This is the fixed handle of a child's grabber claw. The palm pushes on it while the fingers pull a trigger inside it. 100,000 a year.

Datum: X across, Y toward the palm, seam plane at z = 0.

- Stem, at z < 0: a half socket from y = -2 to -34, 50 mm wide and tapering to 20 beyond y = -9, with a step 27 wide up to y = 0. Bosses of 5.2 mm at (±15, -12.5) stand 2.6 across the seam, with pilots for 2.6 x 8 pan-head screws.
- Rod: 15 mm round, with ears 18 wide and 2 thick. Stop the ears at y = -32.5; the rod's rear end travels from y = -26 to -2.
- Trigger: 66 wide, 14 deep, on an 11 mm stalk. Its top edge has corners at (33, 56.5), (-15, 35) and (-33, 41.1), with radii 12.8, 22 and 4. Stop it after 24 mm.
- Palm face within 70 mm of the finger rests at y = 26.5.
- Palm load 100 N; no sharp edges.

The frame has to surround the trigger, carry 100 N of palm load and close the socket round the rod. I mould it in ABS as an H section 15 mm deep: an outer and an inner wall, a 1.5 mm web between them and six cross ribs. The mould parts at the web and opens straight.

The palm bar is about 11 mm high at its lowest point. Over 79 mm between the side bars it sees at most 100 x 79 / 4 = 1,975 N mm on roughly 200 mm3, or 10 MPa.

The window is 69 mm wide, which leaves the trigger 1.5 mm a side. Its upper edge follows the trigger's top, so the trigger nests there at the end of its pull. A small recess clears the rod's rear end, so that the palm bar takes the stop.

The stem's half socket lies in a notch with 0.25 mm of play. The screw seats fit over its bosses and so locate the frame. Rims have a 0.5 mm radius.

CAD program (CadQuery, mm):

```python
"""Grip frame. X across, Y along the stem, Z toward the side that has the socket."""

import math
import cadquery as cq

WALL = 1.5
RIB = 1.1
DRAFT = 1  # degrees
FINE_DRAFT = 0.6  # on ribs, bores and sliding faces
PLAY = 0.25  # a side, between pieces that slide
CLEAR_D, COUNTERBORE_D = 2.9, 5.4
BOSS_PROUD = 2.6
BOSS_SEAT_D = 5.7
SCREW_SEAT = BOSS_PROUD + WALL
GRIP_H, GRIP_W, GRIP_D, WINDOW_W, GRIP_BAR = 121, 89, 15, 69, 9
GRIP_OUTLINE = [(-GRIP_W / 2, -GRIP_BAR, 9), (GRIP_W / 2, -GRIP_BAR, 9), (GRIP_W / 2, 98, 20), (-18.5, 69.5, 16), (-GRIP_W / 2, 89, 7.5)]
GRIP_WINDOW = [(-WINDOW_W / 2, 0, 4.5), (WINDOW_W / 2, 0, 4.5), (WINDOW_W / 2, 83.5, 16), (-16.5, 59, 18), (-WINDOW_W / 2, 66.5, 5.5)]
GRIP_SIDE_RIBS, GRIP_PALM_RIB = (15, 45), 17
RIM_R = 0.5
SOCKET_L, SOCKET_W, SOCKET_NOSE_W, SOCKET_H, SOCKET_R = 34, 50, 20, 6.5, 10.5
SOCKET_STEP_W, SOCKET_STEP_L = 27, 2
SOCKET_RIB_FIRST, SOCKET_RIB_PITCH, SOCKET_RIB_LENGTHS, SOCKET_RIB_W, SOCKET_RIB_H = 4.5, 8, (46, 41, 31, 20), 2, 1.3
SOCKET_SCREWS = [(x, -SOCKET_RIB_FIRST - SOCKET_RIB_PITCH) for x in (-15, 15)]
RAIL_X = 8.5  # rails for the rod's ears
STALK_D = 11
BAR_D = 15
EAR_W = 18
EAR_T = 2
FAR = 300  # longer than any piece


def rounded(corners):
    """A polygon whose corners (x, y, radius) are rounded."""
    points = [cq.Vector(x, y) for x, y, _ in corners]
    face = cq.Face.makeFromWires(cq.Wire.makePolygon(points, close=True))
    for point, (_, _, radius) in zip(points, corners):
        if radius:
            corner = min(face.Vertices(), key=lambda v: (v.Center() - point).Length)
            face = face.fillet2D(radius, [corner])
    return face.outerWire()


def both_sides(right):
    """The corners of a right half, and their mirror image, counter-clockwise."""
    return right + [(-x, y, radius) for x, y, radius in reversed(right)]


def strip(width, y0, y1, x=0, radius=0):
    """A rectangle about x, from y0 to y1."""
    return rounded([(x - width / 2, y0, radius), (x + width / 2, y0, radius), (x + width / 2, y1, radius), (x - width / 2, y1, radius)])


def grown(wire, amount):
    """The wire offset outward, or inward if the amount is negative."""
    return wire.offset2D(amount, "intersection")[0] if amount else wire


def drafted(wire, start, end, angle=DRAFT):
    """The wire's inside drawn along Z from start to end, narrowing as it goes."""
    return cq.Workplane(obj=wire.translate(cq.Vector(0, 0, start))).toPending().extrude(end - start, taper=angle)


def cone(diameter, start, end, angle=DRAFT):
    """A round pin along Z that has its diameter at start and narrows toward end; a negative angle widens it."""
    length = abs(end - start)
    end_radius = diameter / 2 - length * math.tan(math.radians(angle))
    way = cq.Vector(0, 0, math.copysign(1, end - start))
    return cq.Workplane(obj=cq.Solid.makeCone(diameter / 2, end_radius, length, cq.Vector(0, 0, start), way))


def bar(radius, y0, y1):
    """A round bar along Y."""
    return cq.Workplane("XZ", origin=(0, y1, 0)).circle(radius).extrude(y1 - y0)


def arched(plan, section, angle=DRAFT):
    """What lies both over a drafted plan and under a section that runs along Y."""
    return drafted(plan, 0, section.val().BoundingBox().zmax + 1, angle).intersect(section)


def saddle(height, radius, blend=1):
    """A flat plate with a round bulge along Y in its middle."""
    x = math.sqrt((radius + blend) ** 2 - (height + blend) ** 2)  # where the blend meets the plate
    share = radius / (radius + blend)
    bulge_x, bulge_z = x * share, (height + blend) * share  # where the blend meets the bulge
    return (
        cq.Workplane("XZ", origin=(0, FAR / 2, 0))
        .moveTo(-FAR / 2, -height)
        .lineTo(-FAR / 2, height)
        .lineTo(-x, height)
        .tangentArcPoint((-bulge_x, bulge_z), relative=False)
        .threePointArc((0, radius), (bulge_x, bulge_z))
        .tangentArcPoint((x, height), relative=False)
        .lineTo(FAR / 2, height)
        .lineTo(FAR / 2, -height)
        .close()
        .extrude(FAR)
    )


def eased(body, radius):
    """The half socket with its sharp outside edges above the seam rounded."""
    def sharp(edge):
        # the smooth seams beside the bulge run the whole length
        box = edge.BoundingBox()
        return box.zmin > 1 and box.ylen < SOCKET_L - GRIP_BAR
    return body.edges().filter(sharp).fillet(radius)


def socket(inset=0, top=-SOCKET_STEP_L):
    """Half of the socket, or with an inset the room inside it."""
    plan = rounded(both_sides([(SOCKET_NOSE_W / 2, -SOCKET_L, 2), (SOCKET_W / 2, -GRIP_BAR, 2), (SOCKET_W / 2, top, 2)]))
    return arched(grown(plan, -inset), saddle(SOCKET_H - inset, SOCKET_R - inset))


outline, window = rounded(GRIP_OUTLINE), rounded(GRIP_WINDOW)
half, lean = GRIP_D / 2, GRIP_D / 2 * math.tan(math.radians(DRAFT))

# channels between the walls; the window's wall and the ribs are thicker at the web
foot = (half - WALL / 2) * math.tan(math.radians(FINE_DRAFT))
rib_foot = RIB + 2 * foot
channels = drafted(grown(outline, -WALL), half, WALL / 2, FINE_DRAFT)
channels = channels.cut(drafted(grown(window, WALL + foot), WALL / 2, half, FINE_DRAFT))
for y in GRIP_SIDE_RIBS:
    channels = channels.cut(drafted(strip(FAR, y - rib_foot / 2, y + rib_foot / 2), WALL / 2, half, FINE_DRAFT))
for x in (-GRIP_PALM_RIB, GRIP_PALM_RIB):
    y = GRIP_SIDE_RIBS[-1] + 5
    channels = channels.cut(drafted(strip(rib_foot, y, y + GRIP_H, x), WALL / 2, half, FINE_DRAFT))

# H section: two walls, a web between them and six cross ribs
grip = (
    drafted(outline, 0, half)
    .cut(drafted(grown(window, lean), half, 0))
    .faces(">Z")
    .edges()
    .fillet(RIM_R)
    .cut(channels)
    .mirror("XY", union=True)
)

# the stem's half of the socket lies in a notch
for notch in (
    strip(SOCKET_W + 2 * PLAY, -SOCKET_L, -SOCKET_STEP_L + PLAY),
    strip(SOCKET_STEP_W + 2 * PLAY, -SOCKET_L, 5),
):
    grip = grip.cut(drafted(grown(notch, lean), -half, 0))
grip = grip.union(eased(socket(0, -WALL / 2), 0.8))

# the four cross ribs on a half of the socket
for k, length in enumerate(SOCKET_RIB_LENGTHS):
    y = -SOCKET_RIB_FIRST - k * SOCKET_RIB_PITCH
    plan = strip(length, y - SOCKET_RIB_W / 2, y + SOCKET_RIB_W / 2, radius=0.8)
    grip = grip.union(arched(plan, saddle(SOCKET_H + SOCKET_RIB_H, SOCKET_R + SOCKET_RIB_H)))
grip = grip.cut(socket(WALL, -WALL / 2))

# two rails for the rod's ears
for x in (-RAIL_X, RAIL_X):
    rail = drafted(strip(WALL + 0.1, -SOCKET_L, 0, x), SOCKET_R, PLAY + EAR_T + PLAY, FINE_DRAFT)
    grip = grip.union(rail.intersect(socket(WALL / 2, -WALL / 2)))

# bosses, each with a counterbore and clearance hole for a screw that enters from +Z and bears at SCREW_SEAT
for x, y in SOCKET_SCREWS:
    grip = (
        grip.union(cone(COUNTERBORE_D + 2 * WALL, SOCKET_H - WALL / 2, 0.3).translate((x, y, 0)))
        .cut(cone(BOSS_SEAT_D, 0, BOSS_PROUD).translate((x, y, 0)))
        .cut(cone(COUNTERBORE_D, SCREW_SEAT, SOCKET_R, -DRAFT).translate((x, y, 0)))
        .cut(cone(CLEAR_D, BOSS_PROUD - 0.1, SCREW_SEAT, -DRAFT).translate((x, y, 0)))
    )

# ways for the stalk and the rod
grip = grip.cut(bar(STALK_D / 2 + PLAY, -GRIP_BAR, 1))
grip = grip.cut(bar(BAR_D / 2 + PLAY, -SOCKET_L - 1, -GRIP_BAR))
# a recess clears the rod's rear end, so that the palm bar stops the pull
grip = grip.cut(arched(strip(EAR_W + 3 * PLAY, -2 * WALL, -WALL), saddle(PLAY + EAR_T + PLAY, BAR_D / 2 + PLAY, 0.2)))

result = grip
```
